- A round steel cap, 150 mm across and 12 mm thick, closes an access hole of 153 mm in a 12 mm deck. This part holds the cap up so that it lies flush with the deck.
- It is fixed to the deck's underside, centred on the hole.
- With the cap out, at least 100 mm must stay open for a hand.
- Somebody may step on the cap's edge: 1.5 kN, over about 50 mm of its rim.
- Under the deck, 35 mm is free round the hole's edge, and the cap must lift straight out.
- We need 24 a year.

The cap and the deck are equally thick, so a flat ring under the deck makes them flush with no machined step. It is laser-cut from 6 mm S355 and welded on from below.

The bore is 120 mm. The cap then rests on 15 mm all round, and a hand still gets through. The outside is 190 mm, which laps the deck by 18.5 mm and leaves an edge for the weld.

A foot on the rim acts about 27.5 mm inside that weld. On a 50 mm length, 1,500 N x 27.5 mm gives about 140 MPa in 6 mm plate, well below yield.

The part in build123d (millimetres):

```python
"""Cap seat, centred on the hole, with z up. Its underside is at z = 0, and its top, at z = 6, lies against the deck's underside."""

from build123d import *

PAD_T = 6
CAP_D = 150


def half_section(outside, inside=None):
    """The face that is revolved: between an outside and an inside line, or the axis."""
    inside = inside or [(0, outside[0][1]), (0, outside[-1][1])]
    with BuildSketch(Plane.XZ, mode=Mode.PRIVATE) as section:
        Polygon(*outside, *inside[::-1], align=None)
    return section.sketch


def ring_section(bore, outside, z0, z1):
    return half_section([(outside / 2, z0), (outside / 2, z1)], [(bore / 2, z0), (bore / 2, z1)])


with BuildPart() as seat:
    revolve(ring_section(CAP_D - 30, CAP_D + 40, 0, PAD_T))

result = seat.part
```
